A transformer's coils are pressed between upper and lower steel clamps. This part runs up the face of a core limb and keeps the clamps from being pushed apart.

Datum: limb axis and mid-height.

- Tension 22 kN, constant, in hot air.
- Clamp webs, 8 thick, have their inner faces 124 from the limb axis and are centred 460 above and below mid-height.
- In each web: a fitted 16 pin on the centre, and M12 bolts 30 above and below it, put in from outside.
- The core's face is 109 from the axis. The part may not touch it, and needs at least 2 mm for insulation.
- A coil's tube of 134 inner radius passes over the limb and this part, with at least 5 to spare.
- Each clamp is 140 high.
- 1,200 a year.

Between core and clamp there are 15 mm. Twelve go to steel and three stay for insulation. A flat bar of S355, 40 x 12, is sawn to 1,030, and its outer corners lie 126 from the limb's axis, well inside the coil's tube.

The pin carries the load, since bolts in clearance holes would slip first. The weakest section is beside it: 22,000 N / (24 × 12) = 76 MPa. The pin bears on 16 × 12 mm² at 115 MPa. Both suit S355 without heat treatment.

The M12 bolts only hold the bar against the web. No nut fits behind it, so the bar itself is tapped right through. It runs 55 past each pin, which leaves 25 beyond the last thread's axis and keeps the end within the clamp's height. The pin holes are reamed with the clamps in place, so that all the bars share the load.

CAD program (CadQuery, mm):

```python
"""Tie plate. The origin is at mid-height on the face that lies against the clamp webs, 124 from the limb axis; the core is toward -Y."""

import cadquery as cq

WINDOW_H = 680
CORE_STEPS = [(240, 70), (220, 118), (190, 162), (150, 200), (120, 218)]  # sheet width, stack depth
CORE_W = CORE_STEPS[0][0]
YOKE_Z = (WINDOW_H + CORE_W) / 2
TIE_W, TIE_T, TIE_END, TIE_BOLT_Z = 40, 12, 55, 30
TIE_PIN_D = 16
SIDES = (-1, 1)

TIE_THREADS = [(0, s * YOKE_Z + t * TIE_BOLT_Z) for s in SIDES for t in SIDES]
TIE_PINS = [(0, s * YOKE_Z) for s in SIDES]

result = (
    cq.Workplane("XZ")
    .rect(TIE_W, 2 * (YOKE_Z + TIE_END))
    .extrude(TIE_T)
    .pushPoints(TIE_THREADS)
    .circle(12 / 2)
    .cutThruAll()
    .pushPoints(TIE_PINS)
    .circle(TIE_PIN_D / 2)
    .cutThruAll()
)
```
